When sappers change the drone's battery, they lower a heavy pack onto the hub by feel. At each end of it we need an end stop that guides the pack down and keeps it from sliding lengthwise.

Datum: centre of the pack's place on the hub's top plate, x along the pack.

- The pack is 200 mm long, 90 wide and 60 high, weighs 2.5 kg and rests on pads 2 mm thick. Straps hold it down.
- The plate is 2 mm thick, with clearance holes for M3 at x 109, y ±28. The M3 x 8 screws come from below.
- The base of an arm latch starts at x 105, in the middle. The latch above it is 15.5 mm high, and the pack must never land on it.

Reckon with 2 g along the pack. Two per aircraft make 40 a year, used outdoors.

Only 5 mm lies between the pack's end and the latch's base, so the stop is a thin wall: 4 mm thick, from x 100.5 to 104.5, with 0.5 mm of play to the pack. It is 64 mm wide and 23 mm high. The top 6 mm slope back by 2.5 mm to lead the pack in, and the upright face still ends at 17 mm, above the latch.

At 2 g the pack pushes with 49 N. Taken as a beam 17 mm high between the two screws, with all the load in the middle, the wall bends to about 15 N/mm2, which PA12 bears.

The screws sit behind the wall and to the sides of the latch, in two bosses 9 mm high that also brace it. Each takes a melted-in M3 insert from below. Printing from powder gives wall and bosses in one piece without a tool.

CAD program (build123d, mm):

```python
"""Battery fence. Leads the pack's end down to its place, and stands taller than the latch behind it. Origin on the plate's top, at the foot of the face toward the pack: x 100.5 from the centre of the pack's place."""

from build123d import *

INSERT_D = 4
INSERT_HOLE = 7.5
BATTERY = (200, 90, 60)
FENCE_X, FENCE, FENCE_LEAD, FENCE_SCREWS = BATTERY[0] / 2 + 0.5, (4, 64, 23), (2.5, 6), [(109, -28), (109, 28)]
ON = (Align.CENTER, Align.CENTER, Align.MIN)

thick, width, height = FENCE
with BuildPart() as fence:
    with BuildSketch(Plane.XZ):
        Polygon((0, 0), (thick, 0), (thick, height), (FENCE_LEAD[0], height), (0, height - FENCE_LEAD[1]), align=None)
    extrude(amount=width / 2, both=True)
    with Locations(*[(x - FENCE_X, y) for x, y in FENCE_SCREWS]):
        Cylinder(INSERT_D, INSERT_HOLE + 1.5, align=ON)
        Box(FENCE_SCREWS[0][0] - FENCE_X, 2 * INSERT_D, INSERT_HOLE + 1.5, align=(Align.MAX, Align.CENTER, Align.MIN))
        Cylinder(INSERT_D / 2, INSERT_HOLE, align=ON, mode=Mode.SUBTRACT)

result = fence.part
```
